Please design the airtight inner skin of a pipe clamp. It sits on a metal core of 82 mm diameter, under a cloth sleeve with lengthwise cords. The cloth bears the 1.5 bar; the skin only has to keep the air in and follow it.

Take the middle of the clamp as datum. The free length runs from -35 to +35 mm. Beyond that, to ±41 mm, the skin is gripped between the core and a ring of 85.4 mm bore, together with a cloth hem 0.8 mm thick. The core has grooves 1.5 mm deep and 3.5 mm wide at the outer ends of these lips.

Filled, the clamp grows to 200 mm in diameter, and the cords then span 194 mm from hem to hem. Empty, it must draw back so that the robot can move on. Forty a year, plus spares.

The stretch decides the material. From 83 to 200 mm the girth grows 2.4 times, while 70 mm of length follows cords of 194 mm, 2.8 times. Natural rubber takes that and pulls itself back when the air is let out.

The wall is 1.2 mm. With the 0.8 mm hem it makes 2.0 mm in a 1.7 mm gap, so the lips are squeezed 15% and seal without a separate ring.

Friction alone might let a stretched lip creep out. Each end therefore has an inward bead, 3.5 mm wide, that drops into the core's groove. Its bore is 78.4 mm against the groove's 79 mm, so it sits slightly stretched.

The shape is a plain sleeve, 82 mm long and 82 mm in bore. It is compression moulded round a mandrel and blown off it with air, since the beads would lock it on.

The part in OpenSCAD (millimetres):

```openscad
// Front bladder.

$fn = 180;

BLADDER_T = 1.2;
CORE_D = 82;
LIP_L = 6;
BEAD_W = 3.5;
BEAD_H = 1.5;
BEAD_BORE = CORE_D - 2 * BEAD_H - 0.6;
FRONT_BLADDER = [-135, -65];
SKIN_R = CORE_D / 2 + BLADDER_T;

// Drawn empty. It only holds the air: in DN 200 it is stretched to 2.4 times its girth
// and 2.8 times its length, which takes 0.3 bar. Its bead is stretched 0.3 into the groove.
module bladder_section(length) {
    tip = length / 2 + LIP_L;
    end = [
        [CORE_D / 2, tip - BEAD_W],
        [BEAD_BORE / 2, tip - BEAD_W],
        [BEAD_BORE / 2, tip],
        [SKIN_R, tip]
    ];
    polygon(concat(
        [for (p = end) [p[0], -p[1]]],
        [for (i = [len(end) - 1 : -1 : 0]) end[i]]
    ));
}

rotate_extrude()
    bladder_section(FRONT_BLADDER[1] - FRONT_BLADDER[0]);
```
